Please design the bottom panel of a freezer cabinet's outer shell. We need 2,000 a year.

Datum: the underside, at the middle of the cabinet's front face.
- Side walls: inner faces 709.4 mm apart. Each has a front flange reaching 47 mm in from the cabinet's 711 mm width. The panel is fixed to the walls.
- Back: 787.5 mm behind the front.
- Four castors below, centred 79 and 709 mm back and 300 mm to either side, each with four M8 bolts on a 50 mm square. On the panel, 236 to 352 mm to either side, lies a rail of 2 mm steel, 778 mm long, with its sides turned up 30 mm. Tapped plates on the rails take these bolts and the hinge's.
- Door hinge below, right side: M8 bolts at 14 mm back and 260 and 320 across, and at 31 back and 290 across.
- A magnetic gasket lands on the front face 14 to 26 mm up, level with the walls' flanges. The chamber's opening starts at 50.5 mm.

The loaded freezer weighs up to 337 kg. Rigid foam fills the space above. The underside meets damp floors and cleaning water.

The panel closes the shell once its corners are sealed, gives the magnets steel to grip, and is clamped between castors and rails. The rails and the foam carry the bending, so 0.8 mm DC01 sheet is enough. It is laser cut, folded, spot welded to the walls and then powder coated, so the paint also covers the joints' edges.

The front flange is 47 mm high. It covers the gasket's band with 21 mm to spare and stops 3.5 mm below the opening, so steel doesn't lead heat into the chamber. It is 617 mm wide and fills the space between the walls' flanges in the same plane.

The sides turn up 20 mm, 709.4 mm apart outside, as laps for the spot welds. They stop 2.5 mm short of front and back to free the corners for folding. This leaves a slot 46 mm long in the underside at each corner, 1.7 mm wide in front and up to 2.5 mm behind, where foam would leak out and water get in. Polyurethane sealant therefore fills all four. It is gunned from below once the painted shell has its back on, and sets before foaming. The rear edge also turns up 20 mm. Sixteen castor holes and three hinge holes are 9 mm, which gives the M8 bolts 1 mm to find their threads.

The model, in OpenSCAD:

```openscad
// Floor.

$fn = 96;

SKIN = 0.8;
LAP = 20;  // height of the side and rear flanges
RELIEF = 2.5;  // at the corners of folded boxes; sealed before foaming
CLEAR_M8 = 9;
WIDTH = 711;
ROOM_W = 610;
ROOM_D = 737;
WALL = (WIDTH - ROOM_W) / 2;
DEPTH = ROOM_D + WALL;
RIM = 47;  // the steel flange that the gasket seals on
eps = 0.01;

function grid(us, vs) = [for (u = us, v = vs) [u, v]];
function span(size, middle = 0) = [middle - size / 2, middle + size / 2];

CASTOR_AT = grid(span(630, -DEPTH / 2), span(600));
CASTOR_BOLTS = grid(span(50), span(50));
GAP = 12;
DOOR_T = 42;
PIVOT = [GAP + DOOR_T / 2, 326];
HINGE_BOLTS = [[-47, -6], [-47, -66], [-64, -36]];

function arc(centre, r, from, to, steps = $fn / 4) =
    [for (i = [0 : steps])
        let (a = from + (to - from) * i / steps)
        centre + r * [cos(a), sin(a)]];

module drill(d, ends, points = [[0, 0]]) {
    for (p = points)
        translate([p[0], p[1], ends[0] - eps])
            cylinder(d = d, h = ends[1] - ends[0] + 2 * eps);
}

// Section of a sheet with a flange folded up at each side; inner bend radius t.
module fold(sides, heights, t) {
    left = [sides[0] + 2 * t, 2 * t];
    right = [sides[1] - 2 * t, 2 * t];
    polygon(concat(
        [[sides[0], heights[0]]],
        arc(left, 2 * t, 180, 270),
        arc(right, 2 * t, 270, 360),
        [[sides[1], heights[1]], [sides[1] - t, heights[1]]],
        arc(right, t, 360, 270),
        arc(left, t, 270, 180),
        [[sides[0] + t, heights[0]]]
    ));
}

module shell_pan() {
    difference() {
        union() {
            // front and back flanges
            rotate([90, 0, 0])
                linear_extrude(WIDTH - 2 * RIM, center = true)
                    fold([-DEPTH, 0], [LAP, RIM], SKIN);
            // side flanges
            translate([-DEPTH + RELIEF, 0, 0])
                rotate([90, 0, 90])
                    linear_extrude(DEPTH - 2 * RELIEF)
                        fold(span(WIDTH - 2 * SKIN), [LAP, LAP], SKIN);
        }
        translate(PIVOT)
            drill(CLEAR_M8, [0, SKIN], HINGE_BOLTS);
    }
}

module make_floor() {
    difference() {
        shell_pan();
        for (castor = CASTOR_AT)
            translate(castor)
                drill(CLEAR_M8, [0, SKIN], CASTOR_BOLTS);
    }
}

make_floor();
```
